The right hand of a humanoid waiter robot should seem to grip the tray. In fact a steel wrist plate inside it carries the load.

Datum: outer face of the tray carrier's side plate, at the height of the tray's rim; x outward, y forward from the wrist, z up.
- The tray's edge lies at x = -4, its rim at z = 0.
- Wrist plate: x = 10 to 16, with an M4 thread for the hand at y = 92, z = -24.
- Two load screws in 12 mm spacers run from the side plate to the wrist plate at y = 72 and 112, z = -24.
- The forearm shell, up to 95 mm high, tapers into the hand and ends near y = 95.
- The hand slides on from the front; its screw goes in from the tray side before the carrier is fitted, whose side plate then covers it.
- Guests touch it. Indoors, painted, 200 a year.

The hand is a hollow, rounded shape with a slit, a cuff and holes from the side, which no simple two-part tool would release. At 200 a year I sinter it in PA12, which is tough enough for guests' hands at a 2 mm wall and takes paint.

It is a mitten. The palm is cut flat 0.6 mm from the side plate, and the thumb lies 0.6 mm above the rim and reaches about 10 mm over the tray's edge. The hand seems to grip but takes none of the load.

A slit at the wrist lets the hand slide over the steel plate. Two 12.6 mm holes let the spacers pass, so the load screws never squeeze the plastic. One M4 screw, its head sunk in the palm, holds the hand to the plate. The cuff is cut to the forearm's shape with a 0.6 mm gap, and its edge ends blunt, because a feathered edge would chip.

The part in build123d (millimetres):

```python
"""Hand right. In the result x is up, y outward and z forward from the wrist; the origin lies 17 outside the side plate's outer face, at the height of the rim.

The rows and make_hand_left draw the left hand, whose y runs toward the tray; the last line mirrors it.
Places such as GUARD_X are the robot's, which faces -y and has its left at +x.
"""

import math
from bisect import bisect
from functools import cache
from itertools import accumulate
from typing import NamedTuple
from build123d import *

class Form(NamedTuple):
    """A sculpted body. A row is (z, middle x, half width, front y, back y, fullness in front, fullness behind)."""

    rows: tuple
    parting: float = 0  # y of the widest line
    flank: float = 2  # fullness of the sides: 2 is an ellipse
    sections: int = 30


SEAM = 0.6
DRAFT = 1
CLEAR = {3: 3.4, 4: 4.5, 5: 5.5, 6: 6.6, 8: 9}  # ISO 273 medium clearance holes
HANGING = (Align.CENTER, Align.CENTER, Align.MAX)
LEAN = 10
SHOULDER_Y, SHOULDER_Z = 50, 1100
SHOULDER_AT = Location((0, SHOULDER_Y, SHOULDER_Z), (-LEAN, 0, 0))
ARM_TUBE_D = 25
ARM_KNEES = ((198, 0, 0), (268.5, 0, -256))  # where the tube's straights meet
FOREARM_X = 278
FOREARM_DROP = 7
FOREARM = Form(sections=34, rows=(
    (-27, 6, 4, -4, 3, 2, 2),
    (-23, 6, 13, -10, 8, 2, 2),
    (-10, 5, 20, -16, 17, 2, 2),
    (15, 6, 27, -22, 27, 2, 2.2),
    (70, 11, 38, -28, 33, 2, 2.3),
    (150, 15, 44, -33, 37, 2.1, 2.3),
    (240, 16, 47, -38, 37, 2.2, 2.3),
    (290, 14, 45, -39, 32, 2.2, 2.2),
    (322, 11, 35, -30, 22, 2.1, 2.1),
    (338, 9, 19, -16, 11, 2, 2),
    (343, 8, 4, -3, 3, 2, 2)))
HAND_X, HAND_Y, HAND_Z = 257, -240, 803
PALM = Form(sections=22, rows=(
    (0, 14, 5, -4, 4, 2, 2),
    (8, 14, 22, -14, 15, 2, 2),
    (35, 8, 42, -22, 22, 2.2, 2.2),
    (70, -1, 47, -25, 23, 2.3, 2.3),
    (100, -9, 40, -22, 23, 2.3, 2.3),
    (124, -19, 27, -13, 21, 2.2, 2.2),
    (136, -22, 14, -6, 15, 2, 2),
    (140, -23, 4, -3, 5, 2, 2)))
THUMB = Form(parting=10, sections=20, rows=(
    (24, 26, 4, 6, 13, 2, 2),
    (27, 26, 10, 0, 18, 2, 2),
    (38, 27, 17, -10, 22, 2, 2),
    (65, 27, 22, -18, 26, 2, 2),
    (100, 21, 19, -14, 31, 2, 2),
    (117, 16, 14, -5, 29, 2, 2),
    (124, 14, 9, 1, 22, 2, 2),
    (126, 13, 4, 6, 15, 2, 2)))
HAND_WALL, HAND_SLIT = 2, (35, 765, 833)  # the slit for the wrist plate: length, lower and upper edge
CUFF_EDGE = ((-8, 8), (5, 7), (20, 12.5), (35, 24), (43, 35), (47, 51), (50, 66))  # up and along: the cuff ends blunt on the forearm
WRIST_SCREWS_Y, WRIST_SCREW_Z, HAND_SCREW_Y = (-312, -352), 779, -332
WRIST_PLATE_T, WRIST_SPACER_D = 6, 12
TRAY_H = 15
TRAYS = ((-327, 788), (-360, 624))  # middle y and underside
GUARD_X, GUARD_T = 237, 3  # inner face of the side guards
WRIST_PLATE_X = ARM_KNEES[1][0] - ARM_TUBE_D / 2 - WRIST_PLATE_T
TOUCH_PAD, TOUCH_PAD_AT = (15, 11, 3), Location((42, 10, 78), (0, -103, 0))  # a touch sensor, in the left hand only; the right keeps its land, 5 under the top of the thumb
ELBOW = (SHOULDER_AT * Pos(ARM_KNEES[1])).position
FOREARM_WAY = Vector(0, -1, 0).rotate(Axis.X, FOREARM_DROP)
UP = (0, 0, 1)
AHEAD = (0, -1, 0)


def forearm_at(side):
    return Plane((side * FOREARM_X, ELBOW.Y, ELBOW.Z), Vector(UP).rotate(Axis.X, FOREARM_DROP), FOREARM_WAY).location


def hand_at(side):
    return Plane((side * HAND_X, HAND_Y, HAND_Z), UP, AHEAD).location


RING_POINTS = 40


def eased(rows, count):
    """Rows at even steps, on curves through the given ones that never overshoot them."""
    steps = [math.hypot(b[0] - a[0], max(abs(v - u) for u, v in zip(a[1:5], b[1:5]))) for a, b in zip(rows, rows[1:])]
    rates = [[(v - u) / h for u, v in zip(a, b)] for a, b, h in zip(rows, rows[1:], steps)]
    slopes = [rates[0], *([2 * p * q / (p + q) if p * q > 0 else 0 for p, q in zip(a, b)] for a, b in zip(rates, rates[1:])), rates[-1]]
    run, out = [0, *accumulate(steps)], []
    for i in range(count):
        s = run[-1] * i / (count - 1)
        k = min(bisect(run, s), len(steps)) - 1
        h, t = steps[k], (s - run[k]) / steps[k]
        out.append([(1 + 2 * t) * (1 - t) ** 2 * a + t * (1 - t) ** 2 * h * p + t * t * (3 - 2 * t) * b + t * t * (t - 1) * h * q
                    for a, b, p, q in zip(rows[k], rows[k + 1], slopes[k], slopes[k + 1])])
    return out


def row_points(form, row):
    """Points round one row: the back half, then the front half."""
    z, middle, half, front, back, full_front, full_back = row
    points = []
    for way, depth, full in ((1, back - form.parting, full_back), (-1, front - form.parting, full_front)):
        turns = [k * math.pi / 400 for k in range(401)]
        fine = [(math.copysign(abs(math.cos(t)) ** (2 / full), math.cos(t)), abs(math.sin(t)) ** (2 / form.flank)) for t in turns]
        run = [0, *accumulate(math.dist(a, b) for a, b in zip(fine, fine[1:]))]
        for k in range(RING_POINTS // 2):
            s = run[-1] * 2 * k / RING_POINTS
            i = bisect(run, s) - 1
            u, v = (a + (b - a) * (s - run[i]) / (run[i + 1] - run[i]) for a, b in zip(fine[i], fine[i + 1]))
            lean = math.tan(math.radians(2 * DRAFT)) * abs(depth) * v * (1 - v) ** 3  # draft beside the parting
            points.append(Vector(middle + way * (half - lean) * u, form.parting + depth * v, z))
    return points


def ring(points):
    """A closed spline through points at even steps."""
    return Wire([Edge.make_spline(points, periodic=True, parameters=list(range(len(points) + 1)))])


@cache
def skin(form, depth=0):
    """The form as a solid, or what lies `depth` under its surface."""
    if not depth:
        return Solid.make_loft([ring(row_points(form, row)) for row in eased(form.rows, form.sections)])
    surface, rings = skin(form).faces().sort_by(SortBy.AREA)[-1], []
    for j in range(form.sections):
        spots = [(i / RING_POINTS, j / (form.sections - 1)) for i in range(RING_POINTS)]
        points = [surface.position_at(*spot) - surface.normal_at(*spot) * depth for spot in spots]
        if j in (0, form.sections - 1):
            level = sum(p.Z for p in points) / RING_POINTS
            points = [Vector(p.X, p.Y, level) for p in points]
        rings.append(ring(points))
    return Solid.make_loft(rings)


def zone(x=(-900, 900), y=(-900, 900), z=(-900, 1900)):
    return Solid.make_box(abs(x[1] - x[0]), abs(y[1] - y[0]), abs(z[1] - z[0]), Plane((min(x), min(y), min(z))))


def peg(start, way, length, d, draft=0):
    """A round peg, d across at its start, that widens by its draft."""
    plane = Plane(start, z_dir=way)
    if not draft:
        return Solid.make_cylinder(d / 2, length, plane)
    return Solid.make_cone(d / 2, d / 2 + length * math.tan(math.radians(draft)), length, plane)


def handed(part, side, about=Plane.YZ):
    """The left piece as it is, or its mirror image for the right."""
    if side > 0:
        return part
    with BuildPart() as other:
        add(part)
        mirror(about=about, mode=Mode.REPLACE)
    return other.part


@cache
def make_hand_left():
    """A mitten: the palm ends 0.6 from the side plate, the thumb 0.6 above the tray's rim."""
    into_hand = hand_at(1).inverse()
    palm_x, rim = GUARD_X + GUARD_T + SEAM, TRAYS[0][1] + TRAY_H + SEAM
    plate_x = WRIST_PLATE_X
    with BuildPart() as room:
        add(skin(PALM, HAND_WALL))
        add(skin(THUMB, HAND_WALL))
        add(zone(x=(0, palm_x + HAND_WALL), z=(0, rim + HAND_WALL)).moved(into_hand), mode=Mode.SUBTRACT)
        add(peg((plate_x, HAND_SCREW_Y, WRIST_SCREW_Z), (-1, 0, 0), 20, 13).moved(into_hand), mode=Mode.SUBTRACT)
        with Locations(TOUCH_PAD_AT):
            Box(TOUCH_PAD[0] + 4, 60, 10, align=HANGING, mode=Mode.SUBTRACT)
    with BuildPart() as hand:
        add(skin(PALM))
        add(skin(THUMB))
        add(zone(x=(0, palm_x), z=(0, rim)).moved(into_hand), mode=Mode.SUBTRACT)
        add(room.part, mode=Mode.SUBTRACT)
        add(skin(FOREARM, -SEAM).moved(into_hand * forearm_at(1)), mode=Mode.SUBTRACT)
        ways = [peg((plate_x, y, WRIST_SCREW_Z), (-1, 0, 0), 20, WRIST_SPACER_D + 0.6) for y in WRIST_SCREWS_Y]
        ways += [peg((x, HAND_SCREW_Y, WRIST_SCREW_Z), (-1, 0, 0), 20, d) for x, d in ((plate_x + 1, CLEAR[4]), (plate_x - 3, 8.5))]
        slit = zone((plate_x - 0.3, plate_x + WRIST_PLATE_T + 3.5), (HAND_Y, HAND_Y - HAND_SLIT[0]), HAND_SLIT[1:])
        add([way.moved(into_hand) for way in (*ways, slit)], mode=Mode.SUBTRACT)
        with BuildSketch(Plane.XZ):
            with BuildLine():
                Spline(*CUFF_EDGE)
                Polyline(CUFF_EDGE[-1], (CUFF_EDGE[-1][0], 0), (CUFF_EDGE[0][0], 0), CUFF_EDGE[0])
            make_face()
        extrude(amount=-30, mode=Mode.SUBTRACT)
    return hand.part


result = handed(make_hand_left(), -1, Plane.XZ)
```
